Requirements for the plate that holds a 100 W servo motor crosswise in a robot's forearm and lets its toothed belt be tensioned:

- Motor: 40 mm square flange behind the plate, pilot 30 mm across and 2.5 mm high, four M3 threads on a 46 mm circle at 45°.
- Forearm face: a 45 x 42 mm window for the motor, and one M4 thread 28 mm to each side of its centre, along the belt.
- Adjustment: 1.5 mm each way along that line.
- A second, equal plate sits 73.7 mm further along the same line and moves as much.
- The belt pulley's flange starts 6.4 mm outside the forearm's face; plate and screw heads must stay below it.
- Belt pull up to 100 N at peak torque.
- 800 a year.

Depth decides the thickness. Under the pulley there are 6.4 mm, and an M4 button head takes 2.2. A 3 mm plate leaves 1.2 mm clear. Steel S235 is stiff enough at 3 mm, and a laser cuts every feature in one pass; zinc plating follows.

The plate is 69 x 44 mm, so it covers the window. Next to its neighbour, 73.7 mm away, 4.7 mm remain. Both plates can slide 1.5 mm toward each other without touching.

Two slots, 4.5 mm wide and 7.5 mm long, give that slide on the M4 screws, with 0.25 mm to spare each way. Clamped at about 2 kN each, these hold 2 × 2,000 × 0.15 = 600 N by friction, six times the belt's pull.

The centre hole of 30.4 mm clears the motor's pilot with 0.4 mm of play, as much as the four 3.4 mm holes leave the M3 screws, so it places the motor no closer than they do. The belt needs no better: the slide takes up the 0.2 mm each way. Clamped at about 1 kN each, the four screws hold the motor with 4 × 1,000 × 0.15 = 600 N by friction.

The model, in CadQuery:

```python
"""Motor plate."""

import cadquery as cq

CLEAR = {3: 3.4, 4: 4.5, 5: 5.5, 6: 6.6, 8: 9, 10: 11, 12: 13.5, 16: 18}

# AC servo motor 100 W 200 V 0.32 N m, 40 flange, with 24 V brake and 17-bit encoder
SERVO_100_PCD = 46
SERVO_100_PILOT = 30
PLATE_SPOTS = [(-28, 0), (28, 0)]
MOTOR_PLATE_T = 3


def make_motor_plate():
    return (
        cq.Workplane("XY")
        .rect(69, 44)
        .extrude(MOTOR_PLATE_T)
        .edges("|Z")
        .fillet(3)
        .cut(
            cq.Workplane("XY")
            .pushPoints(PLATE_SPOTS)
            .slot2D(CLEAR[4] + 3, CLEAR[4])
            .extrude(MOTOR_PLATE_T)
        )
        .cut(
            cq.Workplane("XY")
            .polarArray(SERVO_100_PCD / 2, 45, 360, 4)
            .circle(CLEAR[3] / 2)
            .extrude(MOTOR_PLATE_T)
        )
        .cut(
            cq.Workplane("XY")
            .circle((SERVO_100_PILOT + 0.4) / 2)
            .extrude(MOTOR_PLATE_T)
        )
    )


result = make_motor_plate()
```
